The end turns of a motor's three phases lie on top of one another, with 400 V between them. I need the insulation that goes between two layers.

From the motor's axis: the layer below is a ring from radius 41.5 to 51. At 0° and 180° it also fills the space inward, over 28° to either side: to radius 31.2 at its foot, but only to 33.5 at its top, where the insulation lies. The layer above lies anywhere between radii 31.2 and 51. Its wires rise past the lower layer inside radius 41, from 32° to 148° and again opposite, so the way there must stay open. The rotor needs everything inside 31.2; the frame's bore starts at 54.5.

Each layer adds to the motor's length, so keep it thin. It gets varnished and reaches 130 °C. Four per motor, 200,000 a year.

A flat piece of polyester film, 0.25 mm thick, insulates well enough and adds next to nothing to the length.

I make it a closed ring, from radius 41.1 to 52. It overlaps the turns below by 0.4 mm inside and 1 mm outside, and has no seam through which a wire could touch its neighbour. The inner edge still clears the rising wires at 41. An open strip would use less film but would need a lapped joint, laid by hand.

Two lobes reach in to radius 31.2 at 0° and 180°, 2.3 mm past the turns that fill the space inward there. They spread 31° to either side. That is 3° more than the bundle under them, and 1° short of the next phase's wires.

Outline and opening are cut in one stroke on a steel-rule die.

CAD program (CadQuery, mm):

```python
"""Phase barrier. A closed ring over the end turns of one phase, with a lobe over each of its belts."""

import math

import cadquery as cq

FILM_T = 0.25
TURNS_BORE = 31.2
TURNS_IN = 41.5
TURNS_OUT = 51
BELT_ANGLE = 60
BARRIER_IN = TURNS_IN - 0.4
BARRIER_OUT = TURNS_OUT + 1


def sector(r, start, end):
    """A wedge of film between two angles, out to radius r."""
    first, middle, last = [
        (r * math.cos(math.radians(a)), r * math.sin(math.radians(a)))
        for a in (start, (start + end) / 2, end)
    ]
    return (
        cq.Workplane("XY")
        .lineTo(*first)
        .threePointArc(middle, last)
        .close()
        .extrude(FILM_T)
    )


barrier = cq.Workplane("XY").circle(BARRIER_OUT).circle(TURNS_BORE).extrude(FILM_T)

# Open the ring out to BARRIER_IN between the lobes
for belt in (0, 180):
    barrier = barrier.cut(
        sector(BARRIER_IN, belt + BELT_ANGLE / 2 + 1, belt + 180 - BELT_ANGLE / 2 - 1)
    )

result = barrier
```
